A spring-loaded idler roller presses a strip onto a driven roller. Your part is the standing axle inside the idler. It passes the spring force to the roller's bearings and may rise and fall a little.

Positions are from the middle of the axle, along it:
- Fixed side plates stand at ±66.
- Two 6 x 10 x 3 mm ball bearings in the roller lie from ±52.5 to ±55.5. Between them the roller's bore is 8 mm.
- From ±58 outward the axle runs in upright slots, 6.3 mm wide.
- At ±60.5 an M3 screw passes vertically through the axle into a fixed thread below. A coil spring round it, 8.5 mm outside and 5.5 mm inside, pushes down on the axle with 145 N.

The bearings' inner rings do not turn. They must slide on by hand. Dusty indoor air. One per drive, eighteen a year.

Each end is a short lever: 145 N at 60.5 mm against a bearing centred at 54 mm. A 6 mm journal is enough and suits the bearings. I turn it from 303 stainless, which cuts cleanly and doesn't rust in the slots.

The middle is 7 mm, 0.5 mm clear of the roller's bore all round, and its shoulders locate the bearings with 0.1 mm of play. The seats are 5.985 mm, so the rings slide on. The ends run at 5.97 mm in the slots. At 131 mm overall the axle has 1 mm between the plates.

A spring can't stand on a round bar, so each end gets a milled flat, 1 mm above the axis and 9.4 mm long, just over the spring's 8.5 mm. A 3.4 mm hole passes the screw. At the flat's inner end, 4.4 mm from the spring's centre, the bending stress is about 65 MPa, well within this steel.

The model, in CadQuery:

```python
"""Pinch axle. z runs along it from its middle; +x is up in the drive, and the flats face that way."""

import cadquery as cq

CLEAR = {3: 3.4, 4: 4.5}
LEAD_IN = 0.4
PINCH_BEARING = (6, 10, 3)
JOURNAL_D = 6
END_PLAY = 0.1
PUSH_FIT = -0.015
SLIP_FIT = -0.03
PINCH_L = 111
PINCH_AXLE_D, PINCH_AXLE_L, PINCH_FLAT = 7, 131, 1
SPRING_Y = 60.5


def half_section(points):
    """The sketch of a turned piece from its (radius, z) corners."""
    return cq.Workplane("XZ").polyline(points).close()


def shaft_section(end):
    """A shaft whose two ends are alike."""
    tip = end[0][1]
    return half_section([(0, tip), *end, *[(r, -z) for r, z in end[::-1]], (0, -tip)])


def journal(shoulder, seat_l, end, fit):
    """(radius, z) corners from a shaft's end back to its shoulder: the length that runs in the slot (hub), then the bearing seat."""
    hub, seat = (JOURNAL_D + SLIP_FIT) / 2, (JOURNAL_D + fit) / 2
    return [(hub - LEAD_IN, end), (hub, end - LEAD_IN), (hub, shoulder + seat_l + 0.5), (seat, shoulder + seat_l), (seat, shoulder)]


PINCH_BEARING_Y = PINCH_L / 2 - PINCH_BEARING[2]
PINCH_SHOULDER_Y = PINCH_BEARING_Y - END_PLAY
PINCH_END = journal(PINCH_SHOULDER_Y, PINCH_BEARING[2], PINCH_AXLE_L / 2, PUSH_FIT) + [(PINCH_AXLE_D / 2, PINCH_SHOULDER_Y)]
PINCH_FLAT_L = 9.4
end = PINCH_END
flat_x = PINCH_FLAT
flat_l = PINCH_FLAT_L
holes = (SPRING_Y, -SPRING_Y)

section, tip = shaft_section(end), end[0][1]
shaft = section.revolve(360, (0, 0, 0), (0, 1, 0))
flats = (
    cq.Workplane("XY")
    .pushPoints([(flat_x, 0, tip), (flat_x, 0, -tip)])
    .box(JOURNAL_D, 2 * JOURNAL_D, 2 * flat_l, centered=(False, True, True))
)
cross_holes = (
    cq.Workplane("YZ")
    .pushPoints([(0, z) for z in holes])
    .circle(CLEAR[3] / 2)
    .extrude(JOURNAL_D, both=True)
)

result = shaft.cut(flats).cut(cross_holes)
```
